Under hard braking a bevel pinion tries to climb out of its gearbox. The part wanted here holds down the upper taper bearing's outer ring.

Heights are from the machined seat in the case, a recess 90 mm in diameter.

- The bearing is 30 x 55 x 17. A shim of 45 x 55 on its outer ring lies flush with the seat.
- The upward force is estimated at 16.5 kN.
- Three M6 threads, 12 deep, lie evenly on a 70 mm circle.
- A spur gear of 140 mm diameter turns above, with its underside at 20.
- The 30 mm shaft passes through the middle, and oil must reach the bearing.

The part runs in oil. It has to come off when the shim is changed. We need 120 a year.

The force is large and the room is low: 20 mm up to the turning gear, including screw heads. A flat ring 10 mm thick with 6 mm heads ends at 16 and leaves 4 mm.

The outside is 88 mm, 1 mm clear of the recess all round. The 48 mm bore overlaps the bearing's outer ring by 3.5 mm and leaves a wide path for oil round the shaft.

Each third of the ring spans 60.6 mm between two screws and carries 5.5 kN. Taken as a beam, that is 5,500 x 60.6 / 8 on a section of 20 x 10² / 6, or 125 MPa. At 5 mm thick it would be 500, beyond the steel's yield. Each M6 takes 5.5 kN, or 274 MPa on its 20.1 mm², so the screws must be of a high grade.

Laser-cut S355 is flat enough on a machined seat. The edges are tumbled, so no burr gets into the oil.

The model, in FreeCAD:

```python
"""Bearing retainer."""

import math
import FreeCAD as App
import Part
from FreeCAD import Vector

SMALL_TAPER = (30, 55, 17, 13, 17, 0.8)
RETAINER_R = 44
RETAINER_T = 10
RETAINER_BOLT_R = 35
CLEARANCE = {3: 3.4, 4: 4.5, 5: 5.5, 6: 6.6, 8: 9, 10: 11, 12: 13.5, 16: 17.5}


def ring_of(radius, count, start=0, centre=(0, 0)):
    angles = [math.radians(start + 360 * k / count) for k in range(count)]
    return [(centre[0] + radius * math.cos(a), centre[1] + radius * math.sin(a)) for a in angles]


def bores(shape, diameter, places):
    """Plain holes right through. At a thread's own diameter they are tapped."""
    box = shape.BoundBox
    return shape.cut([
        Part.makeCylinder(diameter / 2, box.ZLength + 2, Vector(x, y, box.ZMin - 1))
        for x, y in places
    ])


def clear(shape, size, places):
    return bores(shape, CLEARANCE[size], places)


ring = Part.makeCylinder(RETAINER_R, RETAINER_T)
ring = bores(ring, SMALL_TAPER[1] - 7, [(0, 0)])
ring = clear(ring, 6, ring_of(RETAINER_BOLT_R, 3))

result = ring
Part.show(result)
```
